Cooling air for a motor is drawn in from behind by a shaft fan and has to be turned forward along the fins. This piece does that and keeps fingers and stones out. Distances run rearward from the end face of the motor housing. The end shield is 160.2 mm across and 14 mm thick, with four radial M4 threads at 7 mm and air notches of about 2,200 mm² in its rim. The fins end at a radius of 77 mm. The fan is 130 mm across and reaches to 43 mm, and the shaft to 49 mm. The machine works outdoors and gets knocked. Make 400 a year.

It is a round cup with an even wall, so it is spun from 1.5 mm 3003 aluminium, which forms easily and doesn't rust. The inside is 161 mm across, an easy fit over the shield, and 61 mm deep. That leaves 10 mm behind the shaft's end and laps 2 mm over the fins. A cone between face and wall leads the air round and stiffens the edge against knocks.

The grid has 72 square holes of 8 mm on an 11 mm pitch. They are too small for a finger, and their 4,400 mm² is twice the area of the notches, so the inlet doesn't choke the fan. The middle stays closed apart from an 8 mm centre hole.

The grid and a shallow ring groove round it are milled after spinning. Four 4.5 mm holes for the screws are drilled in a jig. Powder coating finishes it.

The part in CadQuery (millimetres):

```python
"""Fan cowl.

z = 0 is the inside of the cowl's face, 59 mm behind the end face of the motor housing, and z runs forward.
HOUSING_END, COWL_Z and COWL_SCREW_Z are measured from the motor's front face, 192 mm ahead of that end face, and are negative to the rear.
"""

import math
import cadquery as cq

CLEAR = {3: 3.4, 4: 4.5, 5: 5.5, 6: 6.6, 8: 9, 10: 11}  # clearance holes
SHIELD_T = 20
HOUSING_L = 172
HOUSING_END = -SHIELD_T - HOUSING_L
REAR_T = 14
COWL_D, COWL_T, COWL_Z, COWL_H, COWL_FACE_R, COWL_CONE_H, COWL_BEND = 164, 1.5, -251, 61, 62, 13, 4
COWL_SCREW_Z, COWL_EYE = HOUSING_END - REAR_T / 2, 8
GRID_HOLE, GRID_PITCH, GRID_R = 8, 11, 51
GRID_CORNER = 1.6  # the grid's corners are round
GRID_RING = (59.3, 2, 0.4)


def spun(corners, bend):
    """A solid dish through the (radius, z) corners, with rounded bends below its rim."""
    return (
        cq.Workplane("XZ")
        .polyline([(0, corners[0][1]), *corners, (0, corners[-1][1])])
        .close()
        .revolve(360, (0, 0), (0, 1))
        .edges("%CIRCLE and (not >Z)")
        .fillet(bend)
    )


COWL_INSIDE = [(COWL_FACE_R, 0), (COWL_D / 2 - COWL_T, COWL_CONE_H), (COWL_D / 2 - COWL_T, COWL_H)]
SLOPE = math.atan2(COWL_CONE_H, COWL_D / 2 - COWL_T - COWL_FACE_R)
COWL_OUTSIDE = [
    (COWL_FACE_R + COWL_T * math.tan(SLOPE / 2), -COWL_T),
    (COWL_D / 2, COWL_CONE_H - COWL_T * math.tan(math.pi / 4 - SLOPE / 2)),
    (COWL_D / 2, COWL_H),
]
GRID = [((i + 0.5) * GRID_PITCH, (j + 0.5) * GRID_PITCH) for j in range(-5, 5) for i in range(-5, 5)
        if GRID_PITCH < GRID_PITCH * math.hypot(i + 0.5, j + 0.5) < GRID_R + 2]

# spun wall with its centre hole
cowl = spun(COWL_OUTSIDE, COWL_BEND + COWL_T).cut(spun(COWL_INSIDE, COWL_BEND))
cowl = cowl.cut(cq.Workplane("XY").circle(COWL_EYE / 2).extrude(-COWL_T))

# air grid
grid_hole = (
    cq.Workplane("XY")
    .rect(GRID_HOLE, GRID_HOLE)
    .extrude(-COWL_T)
    .edges("|Z")
    .fillet(GRID_CORNER)
    .val()
)
cowl = cowl.cut(cq.Workplane("XY").pushPoints(GRID).eachpoint(lambda loc: grid_hole.moved(loc)))

# groove around the grid
r, width, deep = GRID_RING
cowl = cowl.cut(
    cq.Workplane("XY", origin=(0, 0, -COWL_T))
    .circle(r + width / 2)
    .circle(r - width / 2)
    .extrude(deep)
)

# four radial screw holes
for plane in ("YZ", "XZ"):
    cowl = cowl.cut(
        cq.Workplane(plane, origin=(0, 0, COWL_SCREW_Z - COWL_Z))
        .circle(CLEAR[4] / 2)
        .extrude(COWL_D, both=True)
    )

result = cowl
```
